In each A-frame of a desk trestle, a short level bar joins the two legs and carries a rail that brings down the load of the top. The legs are 20 mm square steel tubes that lean 11 degrees toward each other; at the bar's centre, 362 mm above the floor, their centre lines are 71.4 mm to each side of the frame's middle. The rail, 60 mm wide, lies across the middle of the bar with its underside at 372 mm, and presses down with up to 370 N. Under the bar's ends each leg has a 5 mm vent in its inner wall, level with the bar's centre line, which must open into a hollow. The frame is later dipped upright in treatment baths that have to run out again. 4,000 a year.

The vents in the legs call for a hollow bar, and the heights of bar centre and rail make it 20 mm high. Stock 20 x 20 x 1.5 mm square tube in S235 does both, and is as wide as the legs it meets.

Taken as a beam on two supports with the load in the middle, it sees 370 x 122 / 4 / 607 mm³ = 19 MPa at most, far below the yield of 235 MPa.

Between the legs' inner faces there are 122.5 mm at the bar's centre line. Both ends are mitred 11 degrees, so the underside is longer than the top, and the ends lie flat against the legs for welding.

Two 5 mm holes in the underside, 8 mm in from the ends as measured at the centre line, let the baths run out at the lowest face.

The model, in OpenSCAD:

```openscad
// Middle crossbar, lying along X with Z up. The origin is at the bar's centre, 362 mm above the floor.

$fn = 96;

WALL = 1.5;
CORNER_R = 2;
RAIL_H = 20;
SQUARE = 20;  // legs and crossbars
DRAIN_D = 5;  // vents for welding and plating; the frame hangs upright in the baths
DRAIN_IN = 8;
UPPER_Z = 652;
LOWER_Z = 382;
LEAN = 11;
LEG_TOP_X = 17;
SLOPE = tan(LEAN);
MIDDLE_Z = LOWER_Z - (RAIL_H + SQUARE) / 2;
LEG_TOP_Z = UPPER_Z - RAIL_H / 2;

// From the trestle's middle to a leg's centre line.
function leg_x(z) = LEG_TOP_X + (LEG_TOP_Z - z) * SLOPE;

function crossbar_length(z) = 2 * leg_x(z) - SQUARE / cos(LEAN);

function crossbar_drains(z) = [for (s = [-1, 1]) [s * (crossbar_length(z) / 2 - DRAIN_IN), 0]];

module rounded_rect(width, height, r) {
    offset(r = r)
        square([width - 2 * r, height - 2 * r], center = true);
}

module box_section(width, height, length) {
    rotate([90, 0, 90])
        linear_extrude(length, center = true)
            difference() {
                rounded_rect(width, height, CORNER_R);
                rounded_rect(width - 2 * WALL, height - 2 * WALL, CORNER_R - WALL);
            }
}

z = MIDDLE_Z;

// side view between the leaning legs, taller than the bar
half = crossbar_length(z) / 2;
spread = SQUARE * SLOPE;

module between_legs() {
    rotate([90, 0, 0])
        linear_extrude(2 * SQUARE, center = true)
            polygon([
                [-half - spread, -SQUARE],
                [half + spread, -SQUARE],
                [half - spread, SQUARE],
                [-half + spread, SQUARE],
            ]);
}

module drains() {
    for (p = crossbar_drains(z))
        translate([p[0], p[1], -SQUARE])
            cylinder(h = SQUARE, d = DRAIN_D);
}

difference() {
    intersection() {
        box_section(SQUARE, SQUARE, 2 * crossbar_length(z));
        between_legs();
    }
    drains();
}
```
